A tool handle has a core of two hardened steel plates, and three of these pins tie them together at a fixed distance.
- Each plate is 2 mm thick, with 2.5 mm holes.
- The inner faces must stay 3.2 mm apart, so that a 3 mm pawl swings freely between them farther forward.
- The joint is permanent, and must not loosen as the hand squeezes and twists the handle.
- A soft grip is pushed over the plates afterwards, so nothing may stand more than 1 mm proud of them.
- Three a handle, 30,000 a year.

A shoulder rivet spaces and fastens in one piece; a screw with a loose spacer would need more parts and a taller head. It is cold headed from C10C, a soft steel, because both ends have to be set over the plates without cracking.

The middle is a collar 4.5 mm in diameter and 3.2 mm long, which fixes the gap. It gives each plate a shoulder 1 mm wide to be clamped against. The 2.5 mm shanks fill the plates' holes. Once set, the heads are 3.8 mm across and 0.6 mm high, with sloping edges so that the grip slides over them. The pin is the same at both ends and can go in either way round.

The part in CadQuery (millimetres):

```python
"""Spacer pin."""

import cadquery as cq

CHEEK_T, CHEEK_GAP = 2, 3.2
HANDLE_T = 2 * CHEEK_T + CHEEK_GAP
SPACER_D, SPACER_COLLAR, RIVET_D, RIVET_H = 2.5, 4.5, 3.8, 0.6  # shoulder rivets
OUT = HANDLE_T / 2
IN = CHEEK_GAP / 2
RIVET_END = [(SPACER_COLLAR, IN), (SPACER_D, IN), (SPACER_D, OUT), (RIVET_D, OUT), (RIVET_D, OUT + 0.3), (RIVET_D - 0.8, OUT + RIVET_H)]
SPACER_PIN = [*[(d, -z) for d, z in RIVET_END[::-1]], *RIVET_END]
profile = SPACER_PIN

result = (
    cq.Workplane("XZ")
    .polyline([(0, profile[0][1]), *[(d / 2, z) for d, z in profile], (0, profile[-1][1])])
    .close()
    .revolve(360, (0, 0, 0), (0, 1, 0))
)
```
